- Encloses the angle sensor behind a servo motor and carries an electronics module on its side. Datum: front face, z = 0; x toward the module.
- Front neighbour: spigot 51.95 across, 6 long; M4 threads at ±(30.5, 14.5), 6.5 deep.
- Rear neighbour: gasketed cover at z = 32, 70 across with coved corners; four M4 at (±14.5, ±29.5).
- Module: flat seat at x = 38.5; round pilot 17.7 x 1.5 at y = -10, z = 12; M3 screws at z = 7 and 17, y = 9.8 and -29.8. Eight thin wires pass through the pilot.
- Inside: clamp ring 51.5 across up to z = 6.8, sensor to z = 15, plugs and wire loops to z = 32.
- A 5 mm hex key must pass outside, along the corners, 37.5 from the axis at 45°.
- IP64, about 110 °C, knocks on the module; 20,000 a year.

This is a deep box with a mounting face on one side, so I die cast it in A380 with walls 3 thick at the rear and 4.4 at the front, and mill both ends and the module's seat.

The front bore is 52, a close fit on the spigot. A step round it, 1.3 wide and 0.8 deep, squeezes a 1 mm O-ring by a fifth. The module's 18 mm bore has the same seat.

The corners are hollowed with R10 coves. They stay 4.4 from the line of the key, which needs 2.9. Two of the module's screws fall over such a cove, so a shelf about 5 thick juts out 14 over it there and leaves the key's way open beneath. The other two go into a boss inside the wall.

Two M4 x 25 screws hold the housing. Their heads lie in pockets at z = 20, under the cover, which brings 5 mm of thread into the neighbour. The pockets are open to the outside. At their rear edge the wall is down to 1.4 toward the room, where the gasket must seal on it, and to 1.0 toward the cove. The cover's screws have bosses of their own along the wall.

CAD program (build123d, mm):

```python
"""Resolver housing."""

import functools
import math
from build123d import *

BODY, FLAT, COVE_R, EDGE_R = 71, 41, 6, 1.5  # the motor body's section; this housing's coves take HOUSING_COVE_R in place of COVE_R
DRAFT, CORE_DRAFT, CAST_R, STOCK, CORED_LEAD = 1, 2, 1, 0.5, 9
PITCH = {2.5: 0.45, 3: 0.5, 4: 0.7, 5: 0.8}
CLEAR = {2.5: 2.9, 3: 3.4, 4: 4.5}
FRONT_LENGTH = 23
SHEET = 0.5
STATOR_SHEETS = 144
END_SHEETS = 5
REAR_LENGTH = 36
PAD_X = 38.5
SPIGOT_D = 52
HOUSING_LENGTH, HOUSING_COVE_R, HOUSING_PAD_LENGTH = 32, 10, 30.5
HOUSING_WALL, HOUSING_FLOOR, HOUSING_CORED, SHELF_T, SHELF_TO = 3, 3.5, 14.5, 5, -34.5
CORD_SEAT = 1.3
CORD_DEPTH = 0.8
SEAT_CHAMFER = 0.3
HOUSING_SCREW_AT = (30.5, 14.5)
HOUSING_POCKET_Z = 20
HOUSING_POCKET_R = 4
COVER_BODY = 70
COVER_SCREW_AT = (14.5, 29.5)
COVER_THREAD = 8.5
COVER_BOSS_R = 4.7
MODULE_Z = 148
MODULE_Y = -10
EAR_HOLES = (10, 39.6)
EAR_THREAD = 5.5
OPENING_D, OPENING_DEPTH, MODULE_PILOT_D, MODULE_PILOT_H = 15, 12, 18, 1.5
CORE_Z = FRONT_LENGTH + SHEET * END_SHEETS
TOOTHED = SHEET * STATOR_SHEETS
FORMER_Z = CORE_Z + TOOTHED
REAR_Z = FORMER_Z + SHEET * END_SHEETS
HOUSING_Z = REAR_Z + REAR_LENGTH
LOW = (Align.CENTER, Align.CENTER, Align.MIN)


def tan(degrees):
    return math.tan(math.radians(degrees))


def turned(point, degrees):
    a = math.radians(degrees)
    return (point[0] * math.cos(a) - point[1] * math.sin(a), point[0] * math.sin(a) + point[1] * math.cos(a))


def four(x, y):
    return [(x, y), (-x, y), (-x, -y), (x, -y)]


HOUSING_SCREWS = [HOUSING_SCREW_AT, turned(HOUSING_SCREW_AT, 180)]
COVER_SCREWS = four(*COVER_SCREW_AT)
EAR_SCREWS = four(EAR_HOLES[0] / 2, EAR_HOLES[1] / 2)


def pad_plane(y, z):
    """The plane of the module's seat, with its origin at y and z; its own X runs along z, its own Y toward -y."""
    return Plane((PAD_X, y, z), x_dir=(0, 0, 1), z_dir=(1, 0, 0))


def half_section(*points):
    """A section through (radius, z) points, to revolve about Z; a third number rounds that corner."""
    with BuildSketch(Plane.XZ) as section:
        Polygon(*(p[:2] for p in points), align=None)
        for x, y, radius in (p for p in points if len(p) > 2):
            fillet(section.vertices().sort_by_distance((x, y, 0))[0], radius)
    return section.sketch


def outline(across, cove=COVE_R, z=0):
    """The body's section, a cross with coved corners; a smaller one lies evenly inside the one that is 71 across."""
    inset = (BODY - across) / 2
    with BuildSketch(Plane.XY.offset(z)) as section:
        Rectangle(across, FLAT - 2 * inset)
        Rectangle(FLAT - 2 * inset, across)
        corners = section.vertices().sort_by_distance((0, 0, 0))
        fillet(corners[4:], EDGE_R)
        fillet(section.vertices().sort_by_distance((0, 0, 0))[:4], cove + inset)
    return section.sketch


def drafted(across, start, end, draft, cove=COVE_R):
    """The body's section at both ends of a length that narrows by its draft, to loft."""
    return [outline(across, cove, start), outline(across - 2 * abs(end - start) * tan(draft), cove, end)]


def room(across, mouth, floor, bosses, cove=COVE_R):
    """The core of a casting: it follows the outside but narrows toward its floor, round bosses (places, radius, height of their top)."""
    with BuildPart() as core:
        loft(drafted(across, mouth, floor, CORE_DRAFT, cove), ruled=True)
        fillet(core.edges().group_by(Axis.Z)[0 if floor < mouth else -1], CAST_R)
        for places, r, top in bosses:
            with Locations(*places):
                add(cone(r, top, floor), mode=Mode.SUBTRACT)
    return core.part


def cone(r, start, end, draft=CORE_DRAFT):
    """A cone on Z that has radius r at start and widens by its draft toward end."""
    with BuildPart() as body:
        revolve(half_section((0, start), (r, start), (r + abs(end - start) * tan(draft), end), (0, end)), Axis.Z)
    return body.part


def drill_depth(d, thread):
    return thread + 3 * PITCH[d]


@functools.cache
def tapped(d, thread):
    """A blind tapped hole from z = 0 downward, with its tap drill and point."""
    r, depth = (d - PITCH[d]) / 2, drill_depth(d, thread)
    with BuildPart() as hole:
        revolve(half_section((0, 0), (d / 2, 0), (d / 2, -thread), (r, -thread), (r, -depth), (0, -depth - r * tan(20))), Axis.Z)
    return hole.part


@functools.cache
def housing_casting():
    back, (x, y) = HOUSING_LENGTH + STOCK, HOUSING_SCREW_AT
    ear = MODULE_Y + EAR_HOLES[1] / 2
    with BuildPart() as casting:
        loft(drafted(BODY, -STOCK, back, DRAFT, HOUSING_COVE_R), ruled=True)
        with BuildSketch(Plane.XY.offset(-STOCK)) as pad:  # the module's pad, with a shelf over the lower cove
            with Locations((PAD_X + 0.8, SHELF_TO)):
                Rectangle(SHELF_T + 1.3, FLAT / 2 - SHELF_TO, align=(Align.MAX, Align.MIN))
            fillet(pad.vertices().group_by(Axis.X)[-1], EDGE_R)
        extrude(amount=HOUSING_PAD_LENGTH + STOCK, taper=DRAFT)
        with BuildSketch(Plane.XZ):  # its sloping end
            Polygon((COVER_BODY / 2 + 0.3, HOUSING_PAD_LENGTH), (PAD_X + 1, HOUSING_PAD_LENGTH - 2), (PAD_X + 1, back), (COVER_BODY / 2 + 0.3, back), align=None)
        extrude(amount=BODY, both=True, mode=Mode.SUBTRACT)
        # the room, with bosses for the screws
        with BuildPart(mode=Mode.PRIVATE) as core:
            add(room(COVER_BODY - 2 * HOUSING_WALL, back, HOUSING_FLOOR, [(HOUSING_SCREWS, HOUSING_POCKET_R + 2, back), ([(x + 2, ear)], 2.6, back)], HOUSING_COVE_R - 1.5))
            with BuildSketch(Plane.XY.offset(back)):
                with Locations(*four(COVER_SCREW_AT[0], COVER_SCREW_AT[1] + COVER_BOSS_R)):
                    SlotCenterToCenter(2 * COVER_BOSS_R, 2 * COVER_BOSS_R, rotation=90)
            extrude(amount=HOUSING_FLOOR - back - 1, taper=-DRAFT, mode=Mode.SUBTRACT)
        add(core.part, mode=Mode.SUBTRACT)
        with Locations(*COVER_SCREWS):
            add(cone(1.25, back - CORED_LEAD, back), mode=Mode.SUBTRACT)
            add(cone(1.8, HOUSING_CORED, -STOCK), mode=Mode.SUBTRACT)
        with Locations(*HOUSING_SCREWS):
            add(cone(1.7, HOUSING_POCKET_Z - CORED_LEAD, HOUSING_POCKET_Z), mode=Mode.SUBTRACT)
            add(cone(1.7, CORED_LEAD, -STOCK), mode=Mode.SUBTRACT)
        with Locations((0, 0, -STOCK)):
            Cone(SPIGOT_D / 2 - 0.25, SPIGOT_D / 2 - 0.48, HOUSING_FLOOR + STOCK, align=LOW, mode=Mode.SUBTRACT)
        with BuildSketch(Plane.XY.offset(HOUSING_POCKET_Z)):  # pockets for its own two screws
            with PolarLocations(0, 2):
                with Locations((x - HOUSING_POCKET_R, y)):
                    RectangleRounded(18, 2 * HOUSING_POCKET_R, HOUSING_POCKET_R - 0.2, align=(Align.MIN, Align.CENTER))
        extrude(amount=back - HOUSING_POCKET_Z + 1, taper=-CORE_DRAFT, mode=Mode.SUBTRACT)
    return casting.part


bore = SPIGOT_D / 2
with BuildPart() as housing:
    add(housing_casting())
    split(bisect_by=Plane.XY, keep=Keep.TOP)
    split(bisect_by=Plane.XY.offset(HOUSING_LENGTH), keep=Keep.BOTTOM)
    split(bisect_by=pad_plane(0, 0), keep=Keep.BOTTOM)
    revolve(half_section((0, 0), (bore + CORD_SEAT, 0), (bore + CORD_SEAT, CORD_DEPTH), (bore + SEAT_CHAMFER, CORD_DEPTH), (bore, CORD_DEPTH + SEAT_CHAMFER),
                         (bore, HOUSING_FLOOR + 1), (0, HOUSING_FLOOR + 1)), Axis.Z, mode=Mode.SUBTRACT)
    with Locations(*HOUSING_SCREWS):
        Cylinder(CLEAR[4] / 2, HOUSING_LENGTH, align=LOW, mode=Mode.SUBTRACT)
    with Locations(*((*p, HOUSING_LENGTH) for p in COVER_SCREWS)):
        add(tapped(4, COVER_THREAD), mode=Mode.SUBTRACT)
    with Locations(pad_plane(MODULE_Y, MODULE_Z - HOUSING_Z)):
        CounterBoreHole(OPENING_D / 2, MODULE_PILOT_D / 2, MODULE_PILOT_H + 0.5, OPENING_DEPTH)
        Hole(MODULE_PILOT_D / 2 + CORD_SEAT, CORD_DEPTH)
        with Locations(*(p for p in EAR_SCREWS if p[1] < 0)):
            add(tapped(3, EAR_THREAD), mode=Mode.SUBTRACT)
        with Locations(*(p for p in EAR_SCREWS if p[1] > 0)):
            Hole(1.5, SHELF_T + 2)

result = housing.part
```
